- Carries a small servomotor on its machine and holds the front bearing. Datum: shaft axis at the mounting face, z into the motor.
- Machine: four M5 at 45° on a 40 mm circle, at least 4.5 mm of thread. Index hole in the mounting face at (−21.5, 21.5), 2 mm across and 2 mm deep.
- Bearing 22 × 7 mm at z 3 to 10, put in from the front. A ring 22.05 mm across is pressed in ahead of it. Only the outer ring, beyond about 19 mm diameter, may be touched.
- Stator from z 16: 57.2 mm square, with a centring recess 51.46 mm across, 1.5 mm deep. A seal needs a 1.0 mm gap outside a 52 mm square with 12 mm corners.
- Two M3 screws at (−24.8, 24.8) and (24.8, −24.8), tips at z 10.5, 2,100 N each. Pressed 3 mm dowel at (24.8, 24.8), from z 10.
- Coil ends, between radius 13.4 and 24.2, reach z 11; one lug at 60° reaches z 8.8.
- Bearing load 49 N; body 58 mm square at most; IP65 for the body, with only the bearing's own seal at the shaft; 12,000 a year.

The part is mostly pockets and bosses, and 12,000 a year pays for a die, so it is cast in A380, machined from both sides and painted.

The bearing seat is one 22 mm bore from the front, 10 mm deep. Bearing and pressed ring share it, so both lie on one axis. It ends in a lip 1.5 mm thick with a bore of about 19 mm, which touches only the outer ring.

At the rear, a 51.4 mm spigot centres the stator within 0.03 mm. It is 1.3 mm high, so it stops short of the recess floor and the land seats first. Outside the land the face is cut back 1.0 mm for the seal.

Four pockets leave a 3 mm front wall, with ribs between them that carry the M5 bosses. The M5 holes are blind, so no water enters there. Each pocket has two lobes out to 24.4 mm, and one of them clears the lug.

The model, in CadQuery:

```python
"""Front flange."""

import math
import cadquery as cq

SIDE, CORNER = 57.2, 4
FLANGE_L = 16
STOCK = 0.3  # left on cast faces that are machined
LEAD_IN = 0.3
SCREW_XY = 24.8  # two M3 screws on one diagonal, the dowel on the other
BORE_DRAFT, BOSS_DRAFT, BLEND = 1.5, 3, 0.55
MOUNT_PCD, MOUNT_M, MOUNT_THREAD, MOUNT_DRILLED = 40, 5, 5.8, 7.3
INDEX_AT, INDEX_D = (-21.5, 21.5), 2
INDEX_DEPTH = 2
FLANGE_SIDE, FLANGE_DRAFT, FLANGE_EDGE = 57.3, 0.5, 0.8
SPIGOT_D, SPIGOT_H, CAVITY_D = 51.4, 1.3, 49.2
LAND, LAND_R = 52, 12
GASKET_GAP = 1
TIE_M = 3
TIE_THREAD = 6
TIE_DRILLED = 7.5
DOWEL_IN = 6
DOWEL_PRESS = 2.98
TAP_DRILL = {2.5: 2.05, 3: 2.5, 5: 4.2, 6: 5, 14: 13}
FRONT_D = 22
FRONT_W = 7
FRONT_Z = 3
FRONT_SEAT = FRONT_Z + FRONT_W
FRONT_LIP_D = 19
LIP = 1.5
FRONT_WALL, FRONT_BOSS_D, MOUNT_BOSS_D, RIB_TOP, RIB_W = 3, 27, 8.2, 10.2, 2.4
POCKET_R, LOBE_X, LOBE_Y, WEB_W, POCKET_DRAFT = 23.7, (10, 17.2), 24.4, 5.6, 2.5
FLANGE_CORE_XY, FLANGE_CORE_D, FLANGE_CORE_DEPTH = 20.8, 3.6, 11


def tan(degrees):
    return math.tan(math.radians(degrees))


def polar(r, degrees):
    return r * math.cos(math.radians(degrees)), r * math.sin(math.radians(degrees))


def corners(xy):
    return [(xy, xy), (-xy, xy), (-xy, -xy), (xy, -xy)]


MOUNT_HOLES = [polar(MOUNT_PCD / 2, 45 + 90 * k) for k in range(4)]
EARS, TIES = corners(SCREW_XY)[::2], corners(SCREW_XY)[1::2]
DOWEL_AT = EARS[0]


def turned(*profile):
    """A solid of revolution about Z through (radius, z) corners."""
    return cq.Workplane("XZ").polyline(profile).close().revolve(360, (0, 0, 0), (0, 1, 0))


def rounded_square(side, radius):
    return cq.Sketch().rect(side, side).vertices().fillet(radius)


def drilled(d, depth):
    """A hole from z = 0 downward that ends in a 118 degree point."""
    return turned((0, 0), (d / 2, 0), (d / 2, -depth), (0, -depth - d / 2 / tan(59)))


def tapped(m, thread, depth, sink=0.0):
    """A blind tapped hole from z = 0 downward, with a countersink of that diameter."""
    core = TAP_DRILL[m] / 2
    mouth = [(sink / 2, 0), (m / 2, (m - sink) / 2)] if sink else [(m / 2, 0)]
    return turned((0, 0), *mouth, (m / 2, -thread), (core, -thread), (core, -depth), (0, -depth - core / tan(59)))


def cored(d, depth, draft=BOSS_DRAFT, blend=BLEND):
    """A core pin from z = 0 downward."""
    pin = turned((0, 0), (d / 2, 0), (d / 2 - depth * tan(draft), -depth), (0, -depth))
    if blend:
        pin = pin.faces("<Z").edges().fillet(blend)
    return pin


def seat(d, depth):
    """A bored seat from z = 0 downward, with its lead-in."""
    return turned((0, 0), (d / 2 + LEAD_IN, 0), (d / 2, -LEAD_IN), (d / 2, -depth), (0, -depth))


def facing_rear(tool, points, z):
    """The tool at each point, going in from the rear."""
    shape = tool.val()
    return cq.Workplane("XY", origin=(0, 0, z)).pushPoints(points).eachpoint(lambda loc: shape.moved(loc))


def facing_front(tool, points, z):
    """The tool at each point, going in from the front."""
    return facing_rear(tool.rotate((0, 0, 0), (1, 0, 0), 180), points, z)


def round_spigot(d, height):
    """What the cutter takes away round a spigot that stands on z = 0."""
    return turned((d / 2, 0), (SIDE, 0), (SIDE, height + 0.1), (d / 2 - LEAD_IN - 0.1, height + 0.1), (d / 2, height - LEAD_IN))


def cavity_lead_in():
    """The chamfer inside a spigot that stands on z = 0."""
    mouth = CAVITY_D / 2 + LEAD_IN
    return turned((0, SPIGOT_H), (mouth, SPIGOT_H), (mouth - 2 * LEAD_IN, SPIGOT_H - 2 * LEAD_IN), (0, SPIGOT_H - 2 * LEAD_IN))


def stack_joint():
    """What the cutter takes away at a face that meets the stack on z = 0: spigot, lead-ins, land and gasket rebate."""
    land = cq.Workplane("XY").placeSketch(rounded_square(LAND, LAND_R)).extrude(-GASKET_GAP)
    rebate = cq.Workplane("XY").circle(SIDE).extrude(-GASKET_GAP).cut(land)
    return rebate.union(round_spigot(SPIGOT_D, SPIGOT_H)).union(cavity_lead_in())


def cast_spigot():
    """The spigot as cast, on a land at z = 0."""
    root = SPIGOT_D / 2 + STOCK
    return turned((0, 0), (root + SPIGOT_H * tan(BOSS_DRAFT), 0), (root, SPIGOT_H), (0, SPIGOT_H))


def pocket_outline(z):
    """The outline of the pocket at height z; the draft opens it toward the rear."""
    grow = (z - RIB_TOP) * tan(POCKET_DRAFT)
    lobe_x, lobe_y = sum(LOBE_X) / 2, LOBE_Y + grow
    apex = (0, (RIB_W - 2 * grow) / math.sqrt(2))
    # The two inside corners, where the lobes leave the round wall
    notches = cq.selectors.BoxSelector((-12, 20, -1), (12, 23, 1))
    return (
        cq.Sketch()
        .circle(POCKET_R + grow)
        .push([(-lobe_x, lobe_y / 2), (lobe_x, lobe_y / 2)])
        .rect(LOBE_X[1] - LOBE_X[0] + 2 * grow, lobe_y)
        .reset()
        .clean()
        .circle(FRONT_BOSS_D / 2 - grow, mode="s")
        .polygon([apex, (SIDE, apex[1] + SIDE), (-SIDE, apex[1] + SIDE), apex], mode="i")
        .parray(MOUNT_PCD / 2, 45, 90, 2)
        .circle(MOUNT_BOSS_D / 2 - grow, mode="s")
        .reset()
        .parray(MOUNT_PCD / 2 + SIDE / 2, 45, 90, 2)
        .rect(SIDE, WEB_W - 2 * grow, mode="s")
        .reset()
        .vertices(-notches)
        .fillet(1 + grow)
        .reset()
        .vertices(notches)
        .fillet(1 - grow)
        .reset()
    )


def flange_pocket():
    """The pocket on +Y, between two ribs; its two lobes reach through the spigot into the corners."""
    floor = pocket_outline(FRONT_WALL)
    top = pocket_outline(FRONT_WALL + FLANGE_L).moved(cq.Location((0, 0, FLANGE_L)))
    return (
        cq.Workplane("XY", origin=(0, 0, FRONT_WALL))
        .placeSketch(floor, top)
        .loft(ruled=True)
        .faces("<Z")
        .edges()
        .fillet(BLEND)
    )


def flange_casting():
    back = FLANGE_L + STOCK
    casting = (
        cq.Workplane(cq.Plane((0, 0, back), (1, 0, 0), (0, 0, -1)))
        .placeSketch(rounded_square(FLANGE_SIDE, CORNER))
        .extrude(back + STOCK, taper=FLANGE_DRAFT)
        .faces("<Z")
        .edges()
        .chamfer(FLANGE_EDGE + STOCK)
        .union(cast_spigot().translate((0, 0, FLANGE_L)))
    )
    # Room for the coil ends, round the bearing boss
    cavity = cored(CAVITY_D, FLANGE_L + SPIGOT_H - RIB_TOP, BORE_DRAFT, 0)
    casting = casting.cut(cavity.translate((0, 0, FLANGE_L + SPIGOT_H)))
    boss = (
        cq.Workplane("XY", origin=(0, 0, RIB_TOP))
        .circle(FRONT_BOSS_D / 2 - 0.3)
        .extrude(FRONT_SEAT + LIP - RIB_TOP, taper=BOSS_DRAFT)
    )
    casting = casting.union(boss)
    # Four pockets between the ribs that carry the M5 bosses
    pocket = flange_pocket()
    for k in range(4):
        casting = casting.cut(pocket.rotate((0, 0, 0), (0, 0, 1), 90 * k))
    # Cored holes
    return (
        casting
        .cut(facing_front(cored(FRONT_D - 2 * STOCK, FRONT_SEAT, BORE_DRAFT), [(0, 0)], -STOCK))
        .cut(facing_rear(cored(FRONT_LIP_D, LIP + STOCK, blend=0), [(0, 0)], FRONT_SEAT + LIP))
        .cut(facing_front(cored(TAP_DRILL[MOUNT_M] - 2 * STOCK, MOUNT_DRILLED), MOUNT_HOLES, -STOCK))
        .cut(facing_rear(cored(FLANGE_CORE_D, FLANGE_CORE_DEPTH, BORE_DRAFT), corners(FLANGE_CORE_XY), back))
    )


front_stock = cq.Workplane("XY").rect(2 * SIDE, 2 * SIDE).extrude(-2 * STOCK)

flange = (
    flange_casting()
    .cut(front_stock)
    .cut(stack_joint().translate((0, 0, FLANGE_L)))
    .cut(facing_front(seat(FRONT_D, FRONT_SEAT), [(0, 0)], 0))
    .cut(facing_front(tapped(MOUNT_M, MOUNT_THREAD, MOUNT_DRILLED, MOUNT_M + 2 * LEAD_IN), MOUNT_HOLES, 0))
    .cut(facing_front(drilled(INDEX_D, INDEX_DEPTH), [INDEX_AT], 0))
    .cut(facing_rear(tapped(TIE_M, TIE_THREAD, TIE_DRILLED, TIE_M + LEAD_IN), TIES, FLANGE_L - GASKET_GAP))
    .cut(facing_rear(drilled(DOWEL_PRESS, DOWEL_IN + 1), [DOWEL_AT], FLANGE_L))
)

result = flange
```
